In an RJ45 jack (IEC 60603-7), this contact joins one plug blade to the circuit board. It serves ways 1, 3, 5 and 7; ways are 1.02 mm apart. Datum: port centre at the jack's front face, z rearward.

- The plug enters below y 3.8 and stops at z 8.8.
- Jack body: front wall's back at z 1.8, roof at y 8.4. Above y 4.2, dividers leave 0.56 mm a way from z 1.8 to 4.4.
- Carrier: a comb slot, 0.56 mm wide, floor at y 0.59, z 11.2 to 13, its first 0.5 mm a ramp up from y 0.09; a wall at z 14.2 to 15.9 with a hole 0.59 x 0.47 mm at y 6.1. The contact is pushed in from the front.
- Board: z 17 to 18.6, 0.9 mm hole, soldered behind.

It carries 1.5 A, presses with 1 to 2 N, and lasts 750 matings. We use 2.4 million a year.

A gap of 0.56 mm between dividers allows a width of 0.48 mm, so I make up section with thickness: 0.5 mm phosphor bronze, 0.24 mm². About 22 mm of it is 12 milliohm, or 27 mW at 1.5 A. It is stamped and formed in a progressive die, then plated with gold over nickel for the matings.

The strip runs forward from the tail, turns down near the front and slopes back at 22 degrees. The plug's blade slides along this long arm and wipes it clean. I estimate 1.0 to 1.9 N there, to be tested. The arm is bent 0.7 mm further than it sits, so its tip presses on the comb's floor when no plug is in. Before it is fitted, the tip hangs 0.2 mm below the foot of the comb's ramp and would catch on the carrier's front, so the tool that pushes the contact in also lifts the arm from below, just in front of the carrier. It raises the tip by 0.8 mm, which is 0.1 mm clear of the comb's floor, and lets it down once the shoulder has stopped. A lift of 0.3 mm would pass the carrier's front but leave the rest to the ramp, and at 45 degrees friction could hold the tip there. Inside bend radii are 1 mm, two thicknesses.

At the tail, a shoulder 1.3 mm wide stops on the carrier's wall. Barbs of 0.1 mm a side hold it there until it is soldered. The tail is pointed to find its holes and ends 1.6 mm behind the board.

The part in OpenSCAD (millimetres):

```openscad
// Straight spring, drawn as it sits in the carrier, with x from the middle of
// its own way. It is made with its tip bent 0.7 mm further down, which presses
// the tip on the comb's floor, and is fitted with the tip lifted 0.8 mm; a
// plug's blade meets it at 17 degrees, with an estimated 1.0 to 1.9 N.

$fn = 96;

JACK_DEPTH = 17;
STRIP = 0.5;
SPRING_W = 0.48;
SPRING_R = 1;
TAIL_Y = 6.1;
CRANK_Z = 12.8;
TAIL = 3.2;
POINT_L = 0.6;
KNEE_Y = 4.9;
KNEE_Z = 2.1;
KNEE_L = 3.1;
ARM_ANGLE = 22;
TIP_Z = 12.2;
ROOT_Z = 14.2;
STOP_W = 1.3;
STOP_L = 0.8;
TANG_Z = 14.8;
TANG_L = 0.8;
TANG = 0.1;
TIP_Y = KNEE_Y - (TIP_Z - KNEE_Z) * tan(ARM_ANGLE);
eps = 0.01;

function reversed(points) = [for (i = [len(points) - 1 : -1 : 0]) points[i]];

// An outline, anticlockwise, from its right half.
function mirrored(half) = concat(half, [for (p = reversed(half)) [-p.x, p.y]]);

// Corners [y, z] of a spring's middle line, from stop to tip; the knee stands square to the arm.
function spring_path(crank, stop) = [
    [TAIL_Y - crank, stop],
    [TAIL_Y - crank, CRANK_Z],
    [KNEE_Y + KNEE_L * cos(ARM_ANGLE), KNEE_Z + KNEE_L * sin(ARM_ANGLE)],
    [KNEE_Y, KNEE_Z],
    [TIP_Y, TIP_Z]
];

function heading(a, b) = atan2(b.y - a.y, b.x - a.x);
function normal(h) = [-sin(h), cos(h)];

// Arc of radius r on the middle line at corner p, shifted d to the left.
function bend(a, p, b, r, d) =
    let (
        h = heading(a, p),
        turn = (heading(p, b) - h + 540) % 360 - 180,
        s = sign(turn),
        centre = p - r * tan(abs(turn) / 2) * [cos(h), sin(h)] + s * r * normal(h),
        steps = ceil($fn * abs(turn) / 360)
    )
    [for (i = [0 : steps]) centre + (d - s * r) * normal(h + turn * i / steps)];

// One side of a strip, d to the left of its middle line.
function side(path, r, d) =
    let (n = len(path))
    [
        path[0] + d * normal(heading(path[0], path[1])),
        for (i = [1 : n - 2]) each bend(path[i - 1], path[i], path[i + 1], r, d),
        path[n - 1] + d * normal(heading(path[n - 2], path[n - 1]))
    ];

TAIL_EDGE = [
    [STOP_W / 2, ROOT_Z - STOP_L],
    [STOP_W / 2, ROOT_Z],
    [SPRING_W / 2, ROOT_Z],
    [SPRING_W / 2, TANG_Z],
    [SPRING_W / 2 + TANG, TANG_Z],
    [SPRING_W / 2, TANG_Z + TANG_L],
    [SPRING_W / 2, JACK_DEPTH + TAIL - POINT_L],
    [SPRING_W / 4, JACK_DEPTH + TAIL]
];
crank = 0;

module tail() {
    translate([0, TAIL_Y - crank, 0])
        rotate([90, 0, 0])
            linear_extrude(height = STRIP, center = true)
                polygon(mirrored(TAIL_EDGE));
}

module strip() {
    // The strip runs eps into the tail.
    path = spring_path(crank, ROOT_Z - STOP_L + eps);
    r = SPRING_R + STRIP / 2;
    rotate([90, 0, 90])
        linear_extrude(height = SPRING_W, center = true)
            polygon(concat(side(path, r, STRIP / 2), reversed(side(path, r, -STRIP / 2))));
}

module spring() {
    union() {
        strip();
        tail();
    }
}

spring();
```
